The hydraulic damper of a prosthetic knee rocks on this pin at its lower end.

What it meets, measured from the middle of the pin:
- two PTFE-lined bushes in the damper, 10 bore, from 2 to 12 mm each side; they turn on the pin through about 3° at every step, and 12.5° over the knee's full bend;
- two aluminium inserts in the frame, 10 bore, from 12.3 to 28.8 mm each side; the pin stands still in them and ends level with their outer faces;
- an M6 screw at each end, reaching 10 mm in, which keeps it from wandering.

The damper pushes with up to 7.9 kN, shared by both bushes. Rain and sweat get in, and the pin must come out for service. 5,000 are needed a year.

A lined bush lasts only on a hard, smooth shaft, and this one also gets wet. Stainless 420 answers both: it is turned, hardened to 48 HRC and ground centreless to 9.97, which slides through the 10 mm bores by hand.

Each bush carries 3.9 kN, 39 MPa on its 10 x 10 mm. If the inserts react at their middle, the lever is 13.5 mm and the bending 53 N m. On a modulus of 97 mm³ that is 545 MPa, well within steel of this hardness.

The pin is 57.6 long, so its ends lie level with the inserts. Both are tapped M6, 12 deep. The tap drill's point stops 12.9 mm from the middle, just short of the inserts' inner faces, so the pin is solid where it bends most. Chamfers of 0.4 lead it in.

CAD program (build123d, mm):

```python
"""Pivot pin."""

import math
from build123d import *

def tan(degrees):
    return math.tan(math.radians(degrees))


SIDES = (1, -1)
LEAD_IN = 0.4
PIVOT_D = 10
PIVOT_SEAT = 27.8
PIVOT_FLANGE_T = 1
PIVOT_SCREW_L = 10


def outline(points, plane=Plane.XZ):
    with BuildSketch(plane) as sketch:
        with BuildLine():
            Polyline(*points, close=True)
        make_face()
    return sketch.sketch


def bore(at, along, d, depth, point=False, lead_in=0):
    """Cuts a hole from at; point: it ends in a 140 degree drill's cone."""
    mouth = [(d / 2 + lead_in, 0), (d / 2, lead_in)] if lead_in else [(d / 2, 0)]
    cutter = Solid.revolve(outline([(0, 0), *mouth, (d / 2, depth), (0, depth + point * d / 2 * tan(20))]).face(), 360, Axis.Z)
    add(Plane(at, z_dir=along) * cutter, mode=Mode.SUBTRACT)


PIVOT_HALF, PIVOT_PIN_D, PIVOT_TAP_L = PIVOT_SEAT + PIVOT_FLANGE_T, PIVOT_D - 0.03, 15

with BuildPart() as pin:
    Cylinder(PIVOT_PIN_D / 2, 2 * PIVOT_HALF)
    chamfer(pin.edges().filter_by(GeomType.CIRCLE), LEAD_IN)
    for side in SIDES:
        bore((0, 0, side * PIVOT_HALF), (0, 0, -side), 5, PIVOT_TAP_L, point=True)
        bore((0, 0, side * PIVOT_HALF), (0, 0, -side), 6, PIVOT_SCREW_L + 2)

result = pin.part
```
